Both legs of a toy robot swing on this piece, 10° either way.

Datum: the robot's midline at hip height. The legs' middle planes cross their hip axes 39.5 mm to each side and 11.5 mm behind it. The toes turn out, so each axis runs outward and 20° toward the back; the two meet 2.9 mm ahead of the datum.

- A split plastic frame grips the piece with Ø5.04 seats. The innermost begin 13 mm beside the midline, and the outermost end at a face 13.8 mm short of each leg's middle plane. The space between the seats is free.
- Each leg has a Ø5.1 bore, from 13.5 to 1 mm inside its middle plane. A 1 mm washer and an M5 lock nut, 6.2 mm high, follow outward.
- Worst load: 60 N upward on one leg, acting 19 mm outside the frame.
- It must not turn while the nuts are tightened.
- 100,000 a year, indoor use.

The load bends the piece with 60 × 19 = 1,140 N mm. At Ø5 that is 1,140 / 12.3 = 93 MPa, well below the yield of C45 steel and far above what a plastic stub would bear.

Since the two axes meet, a single rod can make both. It has one bend of 40° at the midline, on a 14 mm radius, and each arm runs 49 mm from the meeting point to its end. The bend lies in the free space between the seats. It also stops the rod from turning in its frame, so the nuts need no second spanner.

The ends stand 7 mm outside the legs' middle planes, which fills the 6.2 mm nuts. The M5 thread is 8.5 mm long and ends 0.5 mm inside the washer, so nearly all of the leg's bore turns on plain rod. Zinc plating keeps rust off.

The part in build123d (millimetres):

```python
"""Hip shaft. One rod for both hips, M5 at each end"""

import math
from build123d import *

LEG_X = 39.5
LEG_Y = 11.5
TOE_OUT = 20
HIP_SHAFT_D = 5
HIP_SHAFT_END = 7
HIP_SHAFT_BEND = 14


def sin(angle):
    return math.sin(math.radians(angle))


def cos(angle):
    return math.cos(math.radians(angle))


def on_hip(out, ahead=0, side=1):
    """A point of the hip plane: so far out along a leg's hip axis from its middle, and so far ahead of that axis."""
    return Vector(LEG_Y + out * sin(TOE_OUT) - ahead * cos(TOE_OUT), -side * (LEG_X + out * cos(TOE_OUT) + ahead * sin(TOE_OUT)), 0)


HIP_APEX = -LEG_X / cos(TOE_OUT)  # where the two hip axes meet

with BuildPart() as shaft:
    with BuildLine() as path:
        FilletPolyline(on_hip(HIP_SHAFT_END), on_hip(HIP_APEX), on_hip(HIP_SHAFT_END, 0, -1), radius=HIP_SHAFT_BEND)
    with BuildSketch(Plane(path.line @ 0, z_dir=path.line % 0)):
        Circle(HIP_SHAFT_D / 2)
    sweep()

result = shaft.part
```
